- Joins a servo motor to a strain-wave reducer at a robot's base axis, and seats both on a column.
- Datum: the reducer's mounting face.
- Reducer, in front: 110 mm across, with an 88 mm pilot recess, twelve M4 screws on a 102 circle that run on into the column, and two M3 holding screws on that circle at 0° and 150°. A 90 × 1.5 O-ring seals it.
- Motor, its face 8 mm behind the datum: 60 mm square (79.5 over its corners), 50 mm spigot 3 mm high, four M5 screws on a 70 circle that reach in 5 mm, 14 mm shaft with a 26 × 5 seal.
- Column, 14.5 mm behind the datum: 92 mm bore, and two pockets, 6.2 mm wide and 3.5 mm deep, for the heads of the holding screws. A cable hose rolls past, its near side at 60 mm radius.
- 150 N m peak passes through the clamped joint. The reducer's grease must stay in front.
- Quantity: 300 a year.

Motor, reducer and column must share one axis, so their pilots should come from one lathe job. I turn the flange from 6061, drill it and anodise it.

The rim is 112 mm, well inside the hose's path. From behind, an 83 mm pocket takes the motor's square flange, whose corners need about 80. Its floor lies 8 mm behind the reducer face and has the 50 mm motor bore.

The reducer's pilot stands 2 mm proud. It also covers the ends of the M5 holes: with their drill points they are 9 mm deep in 10 mm of metal, so no grease gets through. The O-ring groove lies just outside the pilot, and the shaft seal sits in its middle.

The twelve long screws clamp reducer, flange and column together. The flange needs only clearance holes for them, and friction carries the torque. The spigot is 0.12 mm under its bore, so that the unit drops in by hand.

The model, in CadQuery:

```python
"""Motor flange of J1, the base axis. It is no wider than the column (here the pedestal), so that the hose rolls past it."""

import math
import cadquery as cq

PLAY, LARGE_PLAY = 0.04, 0.12  # taken off a spigot that slips into an H7 bore: the smaller at the reducer, the larger at the column
LEAD_IN = 0.5  # chamfer on bores, spigots and shaft ends
PITCH = {3: 0.5, 4: 0.7, 5: 0.8, 6: 1, 8: 1, 19: 1}
CLEAR = {3: 3.4, 4: 4.5, 5: 5.5, 6: 6.6}
DRILL_POINT = 140
SERVO_400 = dict(spigot=50, spigot_h=3, circle=70, screw=5, shaft=14)
HAT_25 = dict(od=110, ring_circle=102, ring_screws=12, pilot=88, screw=4)
PILOT_H = 2
MOTOR_SETBACK = 8  # motor face behind a hat reducer's mounting face
CORD = 1.5
GROOVE_W = 2
GROOVE_DEPTH = 1.15
MOTOR_THREAD = 5  # a motor screw's length in its blind hole
SEAL_14 = (14, 26, 5)
PEDESTAL_D = 112
PEDESTAL_BORE = 92
MOTOR_PLATE_RIM = 8.5
MOTOR_PLATE_BOSS = 6
MOTOR_POCKET_D = 83
SPIGOT_H = 3
MOTOR_PLATE_T = MOTOR_PLATE_RIM + MOTOR_PLATE_BOSS


def polar(r, angle):
    return r * math.cos(math.radians(angle)), r * math.sin(math.radians(angle))


def motor_plate_section(rim_d):
    """The turned section (r, z), with its outside corners chamfered."""
    c = LEAD_IN
    bottom = -MOTOR_PLATE_T - SPIGOT_H
    spigot, rim = (PEDESTAL_BORE - LARGE_PLAY) / 2, rim_d / 2
    boss, pilot = HAT_25["od"] / 2, (HAT_25["pilot"] - PLAY) / 2
    # Inside: pocket, motor pilot, shaft hole and seal seat
    pocket, motor = MOTOR_POCKET_D / 2, SERVO_400["spigot"] / 2
    shaft, seal = (SERVO_400["shaft"] + 4) / 2, SEAL_14[1] / 2
    floor, seat = -MOTOR_SETBACK + SERVO_400["spigot_h"] + 0.5, PILOT_H - SEAL_14[2]
    return [
        (spigot - c, bottom), (spigot, bottom + c),
        (spigot, -MOTOR_PLATE_T),
        (rim - c, -MOTOR_PLATE_T), (rim, -MOTOR_PLATE_T + c),
        (rim, -MOTOR_PLATE_BOSS),
        (boss, -MOTOR_PLATE_BOSS),
        (boss, -c), (boss - c, 0),
        (pilot, 0),
        (pilot, PILOT_H - c), (pilot - c, PILOT_H),
        (seal + c, PILOT_H), (seal, PILOT_H - c),
        (seal, seat),
        (shaft + c, seat), (shaft, seat - c),
        (shaft, floor + c), (shaft + c, floor),
        (motor, floor),
        (motor, -MOTOR_SETBACK + c), (motor + c, -MOTOR_SETBACK),
        (pocket, -MOTOR_SETBACK),
        (pocket, bottom + c), (pocket + c, bottom),
    ]


rim_d = PEDESTAL_D
groove_d = HAT_25["pilot"] + 2 + CORD
ring_r = HAT_25["ring_circle"] / 2
step = 360 / HAT_25["ring_screws"]

plate = (
    cq.Workplane("XZ")
    .polyline(motor_plate_section(rim_d))
    .close()
    .revolve(360, (0, 0, 0), (0, 1, 0))
    .copyWorkplane(cq.Workplane("XY"))
    # O-ring groove
    .circle((groove_d + GROOVE_W) / 2)
    .circle((groove_d - GROOVE_W) / 2)
    .cutBlind(-GROOVE_DEPTH)
    # reducer screws
    .polarArray(ring_r, step / 2, 360, HAT_25["ring_screws"])
    .hole(CLEAR[HAT_25["screw"]])
    # holding screws: they are not opposite, so the drive goes in one way only
    .pushPoints([polar(ring_r, angle) for angle in (0, 180 - step)])
    .hole(CLEAR[3])
)

# motor screws
screw = SERVO_400["screw"]
thread_r = screw / 2
drill_r = (screw - PITCH[screw]) / 2
thread_depth = MOTOR_THREAD + 1.5 * PITCH[screw]
drill_depth = thread_depth + 2.5 * PITCH[screw]
tip = drill_r / math.tan(math.radians(DRILL_POINT / 2))

tapped_hole = (
    cq.Workplane("XZ")
    .polyline([
        (0, -0.01),
        (thread_r, -0.01),
        (thread_r, thread_depth),
        (drill_r, thread_depth),
        (drill_r, drill_depth),
        (0, drill_depth + tip),
    ])
    .close()
    .revolve(360, (0, 0, 0), (0, 1, 0))
    .val()
)
motor_holes = (
    cq.Workplane("XY", origin=(0, 0, -MOTOR_SETBACK))
    .polarArray(SERVO_400["circle"] / 2, 45, 360, 4)
    .eachpoint(lambda loc: tapped_hole.moved(loc), useLocalCoordinates=True)
)

result = plate.cut(motor_holes)
```
